A spraying drone's rotor arm folds sideways by 90° at a joint near the frame, and this part is the arm's half of that joint. Measure x outward from the plane where it meets the fixed stub's 45.85 mm round face. The stub's tongue reaches x = 6.3 and, with a disc spring beside it, fills 10 mm along an upright 6 mm pin, 22 mm long, at x = 0 and 16 mm off the arm's axis; its outer corner is rounded to 6.98 mm about the pin. Beside the tongue, from 6 mm off the arm's axis outward on the pin's side, the stub is cut back to x = -7.03, which leaves room for lugs.

A sleeve that screws onto the stub, and slides once its thread is free (bore 46.0, neck 43.1, 30° cone between, starting at x = 10.9) pulls the two halves together. Open, its end reaches x = 48 and must stop there against a 4 x 50 mm cross pin. The 40 mm arm tube starts at x = 19. Two 4.2 mm leads and one of 2.5 mm pass through the middle. Rotor lift of 150 N acts at x = 564, amid grit and spray. The shop needs 1,600 a year.

The joint must carry 150 N x 0.564 m = 85 N m without play, so a flat face and a cone do the work and the pin only guides. I turn barrel, cone and collar from 6061-T6 in one chucking, which keeps them true to each other, then mill the lugs.

- The 45.85 mm collar is 11 mm long and runs down a 30° cone to a 42.95 mm barrel, over which the sleeve slides back.
- Two lugs straddle a 10 mm slot. Its floor lies 7.03 mm from the pin's axis, just clear of the tongue's 6.98 mm rounding.
- The tube gets a 40.1 mm seat, 55 mm deep, for a long bond. Where the seat begins, the barrel alone would see 82 N m / 1,868 mm³ = 44 MPa.
- The cross pin sits at x = 50, so its near side stops the sleeve at 48.
- A 19 mm opening passes the leads, and tumbling breaks its edges.

Hard anodising covers the sliding faces; the bonded seat and pin holes are masked.

CAD program (CadQuery, mm):

```python
"""Hinge socket."""

import math
import cadquery as cq


def tan(angle):
    return math.tan(math.radians(angle))


LOCK_D = 48.2
LOCK_PITCH = 4
STUB_L = 19
SLEEVE_L = 38
SLEEVE_START = 1 - STUB_L
SLEEVE_TURNS = 7
LAND_D = 45.85
SOCKET_D = 42.95
COLLAR_L = 11
CONE_ANGLE = 30
CONE_END = COLLAR_L + (LAND_D - SOCKET_D) / 2 / tan(CONE_ANGLE)
PIN_PRESS = 0.03
PIN_D = 6
PIN_Y = 16
PIN_SPOT_D = 8
PIN_SPOT_Z = 12.5
KNUCKLE, KNUCKLE_ROUND = 6.3, LAND_D / 2 - PIN_Y + 0.05
KNUCKLE_ROOM = KNUCKLE_ROUND + 0.05
TONGUE_SLOT = 10
LUG_Y = 9
HINGE_WAY_D = 19
SOCKET_L = 74
SOCKET_SEAT = 19
CROSS_PIN_D = 4
CROSS_PIN_AT = SLEEVE_START + SLEEVE_L + SLEEVE_TURNS * LOCK_PITCH + CROSS_PIN_D // 2
RING_BORE = 40.1


def block(xs, ys, zs):
    """A box between these limits."""
    return (
        cq.Workplane("XY")
        .box(xs[1] - xs[0], ys[1] - ys[0], zs[1] - zs[0], centered=False)
        .translate((xs[0], ys[0], zs[0]))
    )


def round_knuckle(tip):
    """The waste outside the rounded corner of a tongue or lug about the pin."""
    knuckle = cq.Workplane("XY", origin=(0, PIN_Y, 0)).circle(KNUCKLE_ROUND).extrude(LOCK_D, both=True)
    return (
        cq.Workplane("XY", origin=(tip * 5, PIN_Y + 5, 0))
        .rect(10, 10)
        .extrude(LOCK_D, both=True)
        .cut(knuckle)
    )


# Profiles of (place along the axis, radius)
SOCKET_OUTSIDE = [
    (-KNUCKLE, LAND_D / 2),
    (COLLAR_L, LAND_D / 2),
    (CONE_END, SOCKET_D / 2),
    (SOCKET_L - 1.5, SOCKET_D / 2),
    (SOCKET_L, SOCKET_D / 2 - 0.5),
]
SOCKET_INSIDE = [
    (SOCKET_L, RING_BORE / 2 + 0.4),
    (SOCKET_L - 0.4, RING_BORE / 2),
    (SOCKET_SEAT, RING_BORE / 2),
    (SOCKET_SEAT, 17),
    (12, 17),
    (12, HINGE_WAY_D / 2 + 2),
    (10, HINGE_WAY_D / 2),
    (-KNUCKLE, HINGE_WAY_D / 2),
]


def make_hinge_socket():
    r = LOCK_D
    pin_spot = cq.Workplane("XY", origin=(0, PIN_Y, PIN_SPOT_Z)).circle(PIN_SPOT_D / 2).extrude(r)
    pin = cq.Workplane("XY", origin=(0, PIN_Y, 0)).circle((PIN_D - PIN_PRESS) / 2).extrude(r, both=True)
    cross_pin = (
        cq.Workplane("XY", origin=(CROSS_PIN_AT, 0, 0))
        .circle((CROSS_PIN_D - PIN_PRESS) / 2)
        .extrude(r, both=True)
    )
    return (
        cq.Workplane("XZ")
        .polyline(SOCKET_OUTSIDE + SOCKET_INSIDE)
        .close()
        .revolve(360, (0, 0, 0), (1, 0, 0))
        .cut(block((-r, 0), (-r, LUG_Y), (-r, r)))
        .cut(block((-r, KNUCKLE_ROOM), (0, r), (-TONGUE_SLOT / 2, TONGUE_SLOT / 2)))
        .cut(round_knuckle(-1))
        .cut(pin_spot)
        .cut(pin)
        .cut(cross_pin)
    )


result = make_hinge_socket()
```
